Control box for the left of a glazing robot's pedestal, outdoors, 200 a year. Datum: middle of the back; x right, y up, z out.

- Mounting, M8: (31, -116), (-84, -116), (86, 119), (-49, 119). Cable passage, 36 mm: (-26, -96).
- Inside: two units up to 50 mm high, M4 feet at x ±72, y 62 and -32; M5 earth stud at (100, -120).
- Lid: 292 wide, 304.6 between its flanges, gasket seat at z 190; M4 screws at x ±110, z 180, top and bottom.
- Top (x, z): M12 aerial (-100, 82); glands M20 (90, 140) and M16 (110, 35).
- Right end (y, z): M12 studs (105, 50), (105, 122), (35, 130), (-40, 130), (42, 55). A 0.3 kg handset hangs by its magnet at (-60, 55).
- Bottom: grommets for 50 mm holes, x ±40, z 70.

The handset's magnet calls for steel, and the many openings for a laser. So the box is a tray of 2 mm DC01, cut in one blank and folded with 2 mm inside radii. Its outside, 292 x 304 x 190 mm, leaves the lid 0.3 mm a side.

Folding leaves four open corner seams. They are filled with sealant after coating, which avoids welding and dressing thin sheet.

Cables for the chassis leave through the bottom, where water can't stand. Apart from the lid's screws, the top has only the aerial's hole and two gland holes, 20.5 and 16.5 mm, for fittings that seal. The stud holes are 12.5 mm.

Thin sheet holds no thread. The lid's holes are 5.4 mm for M4 clinch nuts, and the units' feet get 7.1 mm holes for pressed standoffs, so nothing has to be held from behind. The mounting holes are 9 mm, for M8 screws.

The part in CadQuery (millimetres):

```python
"""Left box."""

import cadquery as cq

sheet = 2
clear = {3: 3.4, 4: 4.5, 5: 5.5, 6: 6.6, 8: 9, 10: 11, 12: 13.5, 16: 17.5}
clinch = {4: (5.4, 7.9, 2), 6: (8.7, 11, 4)}  # self-clinching nuts: hole, body, height
cross_hole = (242, 880, 36)
box_at = (216, 976)
box_size = (292, 304)
box_depth = 190
box_screws = [(185, 860), (300, 860), (130, 1095), (265, 1095)]
grommet_x, grommet_z, grommet_d = (-40, 40), 70, 50
aerial_at = (-100, 82)
gauges, key_at, inlet_at, alarm_at = [(105, 50), (105, 122)], (35, 130), (-40, 130), (42, 55)
head_outlet, sensor_outlet = (90, 140), (110, 35)
head_gland, sensor_gland = (20, 24, 12), (16, 20, 8)  # thread, across flats, cable
unit_standoff = (7.1, 4, 6)
receiver_at, driver_at, receiver_feet = (0, 62), (0, -32), 72
earth_at = (100, -120)


def feet(centre, half):
    return [(centre[0] - half, centre[1]), (centre[0] + half, centre[1])]


def bent(span, depth, length, plane, along):
    """A channel of bent sheet, open at the top; along is the axis of its bends."""
    x, t = span / 2, sheet
    section = [(-x, depth), (-x, 0), (x, 0), (x, depth), (x - t, depth), (x - t, t), (t - x, t), (t - x, depth)]
    return (
        cq.Workplane(plane)
        .workplane(offset=-length / 2)
        .polyline(section)
        .close()
        .extrude(length)
        .edges(f"|{along}")
        .edges(">>Z[1]")
        .fillet(sheet)
        .edges(f"|{along}")
        .edges("<Z")
        .fillet(2 * sheet)
    )


def tray(width, height, depth):
    """The corner seams are filled with sealant after coating"""
    bend, gap = 2 * sheet, sheet + 0.3
    box = cq.Workplane("XY")
    for span, across, plane, along in ((width, height, "XZ", "Y"), (height, width, "YZ", "X")):
        walls = (
            cq.Workplane(plane)
            .workplane(offset=gap - across / 2)
            .pushPoints([(s * (span - sheet) / 2, (depth + bend + 2) / 2) for s in (-1, 1)])
            .rect(sheet, depth - bend - 2)
            .extrude(across - 2 * gap)
        )
        box = box.union(bent(span, depth, across - 2 * bend, plane, along)).union(walls)
    return box


floor = cq.Workplane("XY")
top = cq.Workplane("XZ", origin=(0, box_size[1] / 2, 0))
bottom = cq.Workplane("XZ", origin=(0, -box_size[1] / 2, 0))
end = cq.Workplane("YZ", origin=(box_size[0] / 2, 0, 0))

lid_screws = [(s * 110, box_depth - 10) for s in (-1, 1)]


def control_box(hand):
    return (
        tray(*box_size, box_depth)
        .copyWorkplane(floor)
        .pushPoints([(hand * (x - box_at[0]), z - box_at[1]) for x, z in box_screws])
        .circle(clear[8] / 2)
        .cutBlind(2 * sheet)
        .copyWorkplane(floor)
        .pushPoints([(hand * (cross_hole[0] - box_at[0]), cross_hole[1] - box_at[1])])
        .circle(cross_hole[2] / 2)
        .cutBlind(2 * sheet)
        .copyWorkplane(top)
        .pushPoints(lid_screws)
        .circle(clinch[4][0] / 2)
        .cutBlind(2 * sheet)
        .copyWorkplane(bottom)
        .pushPoints(lid_screws)
        .circle(clinch[4][0] / 2)
        .cutBlind(-2 * sheet)
        .copyWorkplane(bottom)
        .pushPoints([(x, grommet_z) for x in grommet_x])
        .circle(grommet_d / 2)
        .cutBlind(-2 * sheet)
    )


def make_left_box():
    box = (
        control_box(-1)
        .copyWorkplane(floor)
        .pushPoints(feet(receiver_at, receiver_feet) + feet(driver_at, receiver_feet))
        .circle(unit_standoff[0] / 2)
        .cutBlind(2 * sheet)
        .copyWorkplane(floor)
        .pushPoints([earth_at])
        .circle(5 / 2)
        .cutBlind(2 * sheet)
        .copyWorkplane(top)
        .pushPoints([aerial_at])
        .circle(12.5 / 2)
        .cutBlind(2 * sheet)
        .copyWorkplane(end)
        .pushPoints([*gauges, key_at, inlet_at, alarm_at])
        .circle(12.5 / 2)
        .cutBlind(-2 * sheet)
    )
    for seat, size in ((head_outlet, head_gland), (sensor_outlet, sensor_gland)):
        box = box.copyWorkplane(top).pushPoints([seat]).circle((size[0] + 0.5) / 2).cutBlind(2 * sheet)
    return box


result = make_left_box()
```
